- Carries a drone's flight controller on soft mounts, so that rotor vibration does not disturb its sensors.
- Datum: centre of the controller.
- Controller: 94 × 44 mm, 75 g, flat underneath, held by adhesive tape.
- Four silicone dampers, 14 mm across with M3 threads, stand at (±40, ±32). Each has a stiffness of 0.4 N/mm.
- Rotors turn at 2,420 rpm in hover, or 40 Hz. The mounted controller should ring at about half that.
- Screws must be reachable from above with the controller in place.
- Room: 110 × 90 mm. Dry, inside the fuselage.
- 50 a year.

The mass on the dampers sets the frequency, so the tray's own weight matters. Phenolic laminate, 2 mm thick, is stiff and insulating. At 96 × 80 mm the tray weighs about 21 g.

With the controller, 96 g rest on 4 × 0.4 = 1.6 N/mm. That rings at √(1,600 / 0.096) / 2π = 20.5 Hz, about an octave below the hovering rotors.

The outline leaves 8 mm from each hole's centre to the edges, with 8 mm corners. The controller ends 22 mm from the middle and the screws stand at 32 mm, so their heads stay free for a key.

Four 3.4 mm holes are the only features. Routing and drilling from sheet needs no tool of its own.

CAD program (FreeCAD, mm):

```python
"""Pilot tray."""

import FreeCAD as App
import Part
from FreeCAD import Vector

CLEAR = {3: 3.4}
DAMPERS = (40, 32)


def corners(x, y):
    return [(x, y), (-x, y), (-x, -y), (x, -y)]


PILOT_TRAY_T, PILOT_HOLES = 2, [(corners(*DAMPERS), CLEAR[3])]


def pilot_tray_outline():
    return (-48, 48), (-40, 40), 8


(x0, x1), (y0, y1), radius = pilot_tray_outline()
tray = Part.makeBox(x1 - x0, y1 - y0, PILOT_TRAY_T, Vector(x0, y0, 0))
uprights = [
    e for e in tray.Edges
    if e.BoundBox.ZLength > PILOT_TRAY_T / 2
]
tray = tray.makeFillet(radius, uprights)

for points, d in PILOT_HOLES:
    for x, y in points:
        tray = tray.cut(Part.makeCylinder(d / 2, PILOT_TRAY_T, Vector(x, y, 0)))

result = tray
Part.show(result)
```
